We need the end cover that closes a gripper's housing where the cable enters. Heights are from the housing's base, widths about its centre line. The cover sits in a recess 4 mm deep. The recess is 36.2 wide from 0.9 up to 38.8, widens to 44.2 at 43.3, and is open at the top, where a flat lid lies at 73.5. Its radii are 2.1 at the foot, 4.9 and 3.1 at the step. The recess floor has M2.5 threads, 5.5 deep, 15 either side of centre at heights 4.2 and 69.3. An M12 x 1.5 cable gland with 5 mm of thread goes in at height 29. At height 56 a turning 5 mm shaft end, with a 7.5 mm nut collar behind it, stands 1.7 mm past the recess floor. Nothing may stand proud of the housing's end except the gland. Indoor use, IP20; 500 a year.

The cover has to fill a stepped recess flush, hold the gland and clear a turning shaft. I mill it from 6061 and anodise it. It is 4 mm thick, like the recess, and its outline is 0.15 mm smaller all round, so it drops in after anodising. A 0.3 mm chamfer on the inner edge starts it.

The gland screws straight into an M12 x 1.5 thread through the plate. Four millimetres gives 2.7 turns, which saves a nut inside.

Four 2.9 mm holes meet the housing's threads. Bores 4.8 wide and 2.6 deep sink the 2.5 mm heads and leave 1.4 mm under them, so an M2.5 x 6 screw reaches 4.6 mm into the 5.5 mm thread.

Opposite the shaft, a blind pocket 10 wide and 2.6 deep leaves 0.9 mm beyond the shaft's end and 1.25 mm around the collar. The outside stays closed, with a 1.4 mm skin.

CAD program (CadQuery, mm):

```python
"""Gland cover."""

import math
import cadquery as cq

CLEARANCE = {2.5: 2.9, 3: 3.4}
LEAD_IN = 0.3
WIDTH = 46
LOWER_WIDTH = 38
HOUSING_H = 73.5
STEP_Z, STEP_TOP_Z, STEP_R, FOOT_R = 38.5, 43, 4, 3
COVER_T, COVER_RIM, COVER_PLAY = 4, 0.9, 0.15
COVER_SCREW_Y, COVER_SCREW_INSET = 15, 4.2
COVER_SCREWS = [(s * COVER_SCREW_Y, z) for z in (COVER_SCREW_INSET, HOUSING_H - COVER_SCREW_INSET) for s in (-1, 1)]
COVER_BORE_D = 4.8
COVER_BORE_DEPTH = 2.6
LOCK_POCKET_D = 10
POCKET_DEPTH = 2.6
GLAND_Z = 29
GLAND_M = 12
SCREW_Z = 56


def mirrored(half):
    """A whole outline from its right half, which runs from the bottom up."""
    return [*half, *((-x, y, r) for x, y, r in reversed(half))]


def housing_outline(inset=0, top=HOUSING_H):
    """The housing's end view, drawn in by inset at its sides and bottom."""
    rise = inset * math.tan(math.atan2((WIDTH - LOWER_WIDTH) / 2, STEP_TOP_Z - STEP_Z) / 2)
    lower, upper = LOWER_WIDTH / 2 - inset, WIDTH / 2 - inset
    return mirrored([(lower, inset, FOOT_R - inset), (lower, STEP_Z + rise, STEP_R + inset),
                     (upper, STEP_TOP_Z + rise, STEP_R - inset), (upper, top, 0)])


COVER_OUTLINE = housing_outline(COVER_RIM + COVER_PLAY, HOUSING_H - COVER_PLAY)


def rounded(corners):
    """A face through corners (x, y, radius), anticlockwise."""
    points = [(x, y) for x, y, _ in corners]
    sketch = cq.Sketch().polygon([*points, points[0]])
    for x, y, radius in corners:
        if radius:
            sketch = sketch.vertices(cq.selectors.NearestToPointSelector((x, y, 0))).fillet(radius).reset()
    return sketch


def end_cover():
    """The plate with its four screw holes; z = 0 lies on the recess floor."""
    return (
        cq.Workplane("XY")
        .placeSketch(rounded(COVER_OUTLINE))
        .extrude(COVER_T)
        .faces("<Z").edges().chamfer(LEAD_IN)
        .faces(">Z").workplane(origin=(0, 0, 0))
        .pushPoints(COVER_SCREWS)
        .cboreHole(CLEARANCE[2.5], COVER_BORE_D, COVER_BORE_DEPTH)
    )


lock_pocket = cq.Workplane("XY", origin=(0, SCREW_Z, 0)).circle(LOCK_POCKET_D / 2).extrude(POCKET_DEPTH)

result = (
    end_cover()
    .faces(">Z").workplane(origin=(0, GLAND_Z, 0))
    .hole(GLAND_M)
    .cut(lock_pocket)
)
```
